Between the robot's wrist and its gripper goes an adapter; two per robot, 200 a year. Heights are from the wrist flange's face, angles from one of its screws.

- Wrist flange: 40 mm bore, six M4 threads on a 49 mm circle. A 3 mm dowel at 150° on that circle stands 7.5 mm out.
- A camera bracket, 5 mm thick with a 40.1 mm bore, is clamped in between.
- Gripper: tube, 37 mm inside and 56 outside, with radial M3 screws 5 mm from its end at 90, 210 and 330°. Its motor's tail, 25 mm across, reaches down to 14 mm.
- Slack wires coil in the middle, 34 mm across and up to 5.5 mm high, then go on into the gripper.
- A 4.8 mm camera socket lies in the bracket at 30°, radius 21 to 33, and must be held; its wires come from the coil.

Load: 5 N m bending, 10 N m twist. Tube end no higher than 12 mm.

Everything round shares one axis, so the adapter is turned from 6061 bar. A pilot of 39.94 mm passes through the bracket and 2.5 mm into the wrist, and so centres all three pieces. Inside it, a 34 mm recess leaves the wires room to coil.

The flange is 61 mm across and 4 mm thick. Six countersunk M4 screws clamp it and the bracket to the wrist; at 10 N m each takes 10 / 0.0245 / 6 = 68 N. The dowel's hole clocks it.

Above, a 36.94 mm spigot, 9 mm long, carries the gripper's tube. Its wall of about 5.5 mm gives the three radial M3 screws their thread. The 26 mm bore passes the wires and clears the motor's tail by 0.5 mm all round.

A 5 mm slot, milled through the pilot at 30°, leads the camera's wires out. A tapped M3 hole above it, at radius 26, takes a set screw that holds the socket.

CAD program (CadQuery, mm):

```python
"""Gripper adapter."""

import math
import cadquery as cq

CLEAR = {2: 2.4, 2.5: 2.9, 3: 3.4, 4: 4.5, 5: 5.5, 6: 6.6, 8: 9}
SUNK_HEAD = 2.24  # ISO 10642, in diameters
LEAD_IN = 0.4
SLIP = 0.03  # off the radius of a spigot
SKIN = 30.5  # radius of the link
PILOT_H = 2.5
DOWEL = 3
TOOL_BOLT_R, TOOL_PILOT_R = 24.5, 20
TOOL_DOWEL, TOOL_TURN = 240, 90  # the dowel's and the gripper's angle from the flange's own zero; the dowel stands at their difference, 150, from a screw
BRACKET_T = 5
BRACKET_SLOT = 30
SLOT_W = 5
ADAPTER_Z = 9
GRIP_BORE = 18.5
NANO_SCREW_R = 26
COIL_R, COIL_TOP = 17, 5.5  # room in the adapter for the slack wires
GRIP_SIDE_ANGLES = (90, 210, 330)


def polar(r, angle):
    return (r * math.cos(math.radians(angle)), r * math.sin(math.radians(angle)))


pilot = TOOL_PILOT_R - SLIP  # through the camera bracket into the tool flange
spigot = GRIP_BORE - SLIP
top = ADAPTER_Z + 9

adapter = (
    cq.Workplane("XZ")
    .polyline([
        (COIL_R, -PILOT_H + 1), (COIL_R + 1, -PILOT_H),
        (pilot - LEAD_IN, -PILOT_H), (pilot, -PILOT_H + LEAD_IN),
        (pilot, BRACKET_T), (SKIN, BRACKET_T),
        (SKIN, ADAPTER_Z - 0.5), (SKIN - 0.5, ADAPTER_Z),
        (spigot, ADAPTER_Z),
        (spigot, top - LEAD_IN), (spigot - LEAD_IN, top),
        (13, top),
        (13, COIL_TOP + 1), (14, COIL_TOP),
        (COIL_R, COIL_TOP),
    ])
    .close()
    .revolve(360, (0, 0, 0), (0, 1, 0))
)

# leads the camera's wires out to their socket
cable_slot = (
    cq.Workplane("XY", origin=(0, 0, -PILOT_H))
    .box(40, SLOT_W, PILOT_H + BRACKET_T, centered=(False, True, False))
    .rotate((0, 0, 0), (0, 0, 1), BRACKET_SLOT)
)
adapter = adapter.cut(cable_slot)

flange = cq.Workplane("XY", origin=(0, 0, ADAPTER_Z))
adapter = (
    adapter.copyWorkplane(flange)
    .polarArray(TOOL_BOLT_R, 0, 360, 6)
    .cskHole(CLEAR[4], SUNK_HEAD * 4, 90)
)
adapter = (
    adapter.copyWorkplane(flange)
    .pushPoints([polar(TOOL_BOLT_R, TOOL_DOWEL - TOOL_TURN)])
    .hole(DOWEL + 0.02)
)
adapter = (
    adapter.copyWorkplane(flange)
    .pushPoints([polar(NANO_SCREW_R, BRACKET_SLOT)])
    .hole(3)  # holds the camera's socket
)

side = cq.Workplane("YZ", origin=(GRIP_BORE - 8, 0, ADAPTER_Z + 5)).circle(3 / 2).extrude(8)
for angle in GRIP_SIDE_ANGLES:
    adapter = adapter.cut(side.rotate((0, 0, 0), (0, 0, 1), angle))

result = adapter
```
